This part is the solid dielectric of a 15 kV cable elbow, between a live rubber core and an earthed rubber skin. Both are cured first and bound it on those sides. X runs along the bushing axis from the cable axis.

- Skin to core: 7.2 mm at the closest.
- Bushing, socket bores with squeeze included: 34.2 mm at X 56, 40.4 at its shoulder, X 113.5. The shoulder takes a cover of 66.7 mm bore.
- Cable: 17.6 to 20.8 mm over its insulation, touched from 99 to 160 mm below the bushing axis.
- The skin's front edge is a ring of 27.4 to 30 mm radius, ending at X 110. Its bare outside ends at X 104.
- A 12.7 mm live copper rod on the axis ends at X 112 and draws an arc there.
- At most 80 mm across.
- A 5 mm filling port in the skin's cable leg.
- 8.3 kV service, 95 kV impulse, no voids; submerged. 100,000 a year.

Insulating EPDM bonds to the cured skin and core in one cure, and at 60 Shore A it stretches over bushing and cable. It is injected under vacuum through the port, because a trapped bubble would discharge. The average stress at 7.2 mm is 13 kV/mm under impulse.

The free shape is the cuff. It is 71.5 mm across, so its wall over the shoulder is 2.4 mm and stretches easily. It runs on to X 125.5. From the copper's end, round the cuff's rim and back to the bare skin, the path through air is about 56 mm.

The cuff also buries the skin's edge, with 3.5 mm of rubber in front of it and about 5.7 outside. The mouth's corners have 3 mm radii.

The cable bore is 16 mm, which gives 10 to 30% of stretch. The sprue breaks off 4 mm down in the port, clear of the outside.

The part in build123d (millimetres):

```python
"""Insulation. It fills the room between shields and insert, and forms the cuff; its sprue breaks off down in the port."""

from functools import cache
from math import radians, tan
from build123d import *

WALL = 3.2
RIM_R = 1
BACK_X, BACK_R = -29, 25.5
GROOVE_X, FRONT_R = 102, 31.5
ROOT_X, GROOVE_R = 104, 30
LIP_X, LIP_R, LIP_ROUND = 110, 27.4, 1.2  # the shield's edge, buried in the cuff
STUB_R = 24.5
BACK_WALL, INNER_R, EVEN_WALL_X = 9, 4, 75
DISH, DISH_R, DISH_FLOOR_R, DISH_ROUND = 3, 9, 5, 10  # keeps the insulation's thickness behind the pit
DRAFT = tan(radians(0.6))
SEAM_Y, SEAM_R = -38.5, 26
LAP = 10
RAMP = 6
CONE_Y, CONE_R = -111, 23
NECK_BLEND = 12
END_Y, LEAD_IN = -184, 1
BORE_R = 8  # seals with 10 to 30% of stretch on cable insulation of 17.6 to 20.8
BOSS_Y = -62
BOSS_X = -29.5
PORT_R = 2.5  # the insulation is injected here
PORT_DEPTH = 4
CUFF_BORE = 66.7
MOUTH_X, MOUTH_R, MOUTH_ROUND = 113.5, 20.2, 3
TAPER_X, TAPER_R = 56, 17.1
FLOOR_X, NOSE_R = 25.5, 15.6
RING_X, RING_H, RING_W = 31.8, 2, 6  # locking ring
CUFF_X, CUFF_D, CUFF_SLOPE, CUFF_ROUND = 125.5, 71.5, 4.5, 5
INSERT_WALL, CUP_WALL, INSERT_ROUND = 2.5, 2, 2  # thin, so that ring and pit strip off their cores
CUP_X, CUP_R, THROAT_R = 49, 16, 6.5
BRIM_X, BRIM_L, BRIM_ROUND, INSERT_BLEND = 50, 6, 1.2, 12
SLEEVE_Y, SLEEVE_R, BEAD_L, BEAD_R = -102.5, BORE_R + INSERT_WALL, 14, 11.5  # it laps onto the cable's insulation, past the bevel
PIT_X, PIT_R, DOME_R = -13.8, 3.2, 6  # room for the probe's pilot behind the lug
GRIP = 0.2  # the pocket squeezes the lug's head and so takes its voltage
STRESS_CONE_Y, FLARE_L, FLARE_R = -159, 3, 10  # the cone leaves the bore on a radius
LUG_D, LUG_TOP, LUG_CHAMFER = 5 / 8 * IN, 10, 2
PAD_Y = -11
WELD_Y = -22


def outline(*corners):
    """A face in XY through corners (x, y), or (x, y, radius) where they are rounded."""
    with BuildSketch() as sketch:
        with BuildLine():
            Polyline([corner[:2] for corner in corners], close=True)
        make_face()
        for x, y, radius in (corner for corner in corners if len(corner) == 3):
            fillet(sketch.vertices().sort_by_distance((x, y, 0))[0], radius)
    return sketch.sketch


def head_r(x):
    return BACK_R + (FRONT_R - BACK_R) * (x - BACK_X) / (GROOVE_X - BACK_X)


def corner_body(inset, back, front, blend):
    """The bushing leg's cone, blended into the stub of the cable leg, from back to front."""
    start = 2 * BACK_X
    with BuildPart() as body:
        revolve(outline((start, 0), (CUFF_X, 0), (CUFF_X, head_r(CUFF_X) - inset), (start, head_r(start) - inset)), Axis.X)
        revolve(outline((0, SEAM_Y), (SEAM_R - inset, SEAM_Y), (STUB_R - inset, 0), (0, 0)), Axis.Y)
        fillet(body.edges().filter_by(GeomType.BSPLINE), blend)
        split(bisect_by=Plane.YZ.offset(back))
        split(bisect_by=Plane.YZ.offset(front), keep=Keep.BOTTOM)
    return body.part


@cache
def lip():
    """The head shield's round edge, inside the cuff."""
    with BuildPart() as ring:
        revolve(outline((ROOT_X, LIP_R), (LIP_X, LIP_R, LIP_ROUND), (LIP_X, GROOVE_R, LIP_ROUND), (ROOT_X, GROOVE_R)), Axis.X)
    return ring.part


@cache
def head_room():
    """The insulation's room in the head shield."""
    back = BACK_X + BACK_WALL
    with BuildPart() as room:
        add(corner_body(WALL, back, EVEN_WALL_X, INNER_R))
        fillet(room.faces().sort_by(Axis.X)[0].edges(), INNER_R)
        revolve(outline((EVEN_WALL_X, 0), (ROOT_X, 0), (ROOT_X, LIP_R), (EVEN_WALL_X, head_r(EVEN_WALL_X) - WALL)), Axis.X)
        revolve(outline((back - DISH, 0), (0, 0), (0, 2 * DISH_R), (back, 2 * DISH_R), (back, DISH_R, INNER_R),
                        (back - DISH, DISH_FLOOR_R, DISH_ROUND)), Axis.X)
    return room.part


@cache
def leg_room():
    """The insulation's room in the leg shield, from the stress cone to a ramp onto the head's thick back."""
    r, top = SEAM_R - WALL, SEAM_Y + LAP
    with BuildPart() as room:
        revolve(outline((0, STRESS_CONE_Y - FLARE_L), (BORE_R, STRESS_CONE_Y - FLARE_L), (BORE_R, STRESS_CONE_Y, FLARE_R),
                        (CONE_R - WALL, CONE_Y, NECK_BLEND), (r, SEAM_Y), (r + DRAFT * LAP, top),
                        (r - INNER_R, top + RAMP), (0, top + RAMP)), Axis.Y)
    return room.part


@cache
def insert_form():
    """The outside of the insert: a sleeve round the lug and a cup round the bushing's nose.
    It is live, so each ends in a round nose that turns back under itself to meet the bore."""
    back, base, top = PIT_X - CUP_WALL, FLOOR_X - CUP_WALL, LUG_TOP + INSERT_WALL
    throat, brim = THROAT_R + INSERT_WALL, CUP_R + BRIM_ROUND
    with BuildPart() as form:
        revolve(outline((0, SLEEVE_Y + BEAD_R), (BEAD_R, SLEEVE_Y, INSERT_ROUND), (SLEEVE_R, SLEEVE_Y + BEAD_L, INSERT_BLEND),
                        (SLEEVE_R, top, 2 * INSERT_ROUND), (0, top)), Axis.Y)
        revolve(outline((back, 0), (BRIM_X - brim, 0), (BRIM_X, brim, BRIM_ROUND), (BRIM_X - BRIM_L, CUP_R + CUP_WALL, INSERT_BLEND),
                        (base, NOSE_R + CUP_WALL, 2 * INSERT_ROUND), (base, throat, INSERT_ROUND),
                        (-THROAT_R, throat, INSERT_BLEND), (back, PIT_R + RIM_R, DOME_R)), Axis.X)
    return form.part


@cache
def socket():
    """The room for probe and bushing: throat, nose, locking ring, taper and cuff."""
    with BuildPart() as room:
        with BuildSketch():
            add(outline((0, 0), (CUFF_X, 0), (CUFF_X, CUFF_BORE / 2 + LEAD_IN), (CUFF_X - 2 * LEAD_IN, CUFF_BORE / 2, MOUTH_ROUND),
                        (MOUTH_X, CUFF_BORE / 2, MOUTH_ROUND), (MOUTH_X, MOUTH_R, MOUTH_ROUND),
                        (TAPER_X, TAPER_R), (CUP_X, CUP_R), (RING_X + RING_W / 2, NOSE_R), (FLOOR_X, NOSE_R, INSERT_ROUND),
                        (FLOOR_X, THROAT_R, RIM_R), (0, THROAT_R)))
            bead = (RING_W**2 / 4 + RING_H**2) / (2 * RING_H)
            with Locations((RING_X, NOSE_R - RING_H + bead)):
                Circle(bead, mode=Mode.SUBTRACT)
        revolve(axis=Axis.X)
    return room.part


@cache
def cable_way():
    """The room for cable and lug, from the entrance to the pocket's end."""
    with BuildPart() as room:
        revolve(outline((0, END_Y), (BORE_R + LEAD_IN, END_Y), (BORE_R, END_Y + 2 * LEAD_IN), (BORE_R, WELD_Y),
                        (LUG_D / 2 - GRIP, PAD_Y), (LUG_D / 2 - GRIP, LUG_TOP, LUG_CHAMFER), (0, LUG_TOP)), Axis.Y)
    return room.part


def cuff_form():
    """The outside of the cuff, whose insulating rubber keeps the switching arc from the shield."""
    with BuildPart() as form:
        revolve(outline((ROOT_X, 0), (CUFF_X, 0), (CUFF_X, CUFF_D / 2, RIM_R), (ROOT_X + CUFF_SLOPE, CUFF_D / 2, CUFF_ROUND),
                        (ROOT_X, FRONT_R, RIM_R)), Axis.X)
    return form.part


def boss(r, x):
    """A round on the boss's axis, out to x."""
    with BuildPart() as stud:
        with BuildSketch(Plane.YZ), Locations((BOSS_Y, 0)):
            Circle(r)
        extrude(amount=x)
    return stud.part


with BuildPart() as insulation:
    for room in (cuff_form(), head_room(), leg_room(), boss(PORT_R, BOSS_X + PORT_DEPTH)):
        add(room)
    for hollow in (lip(), insert_form(), socket(), cable_way()):
        add(hollow, mode=Mode.SUBTRACT)

result = insulation.part
```
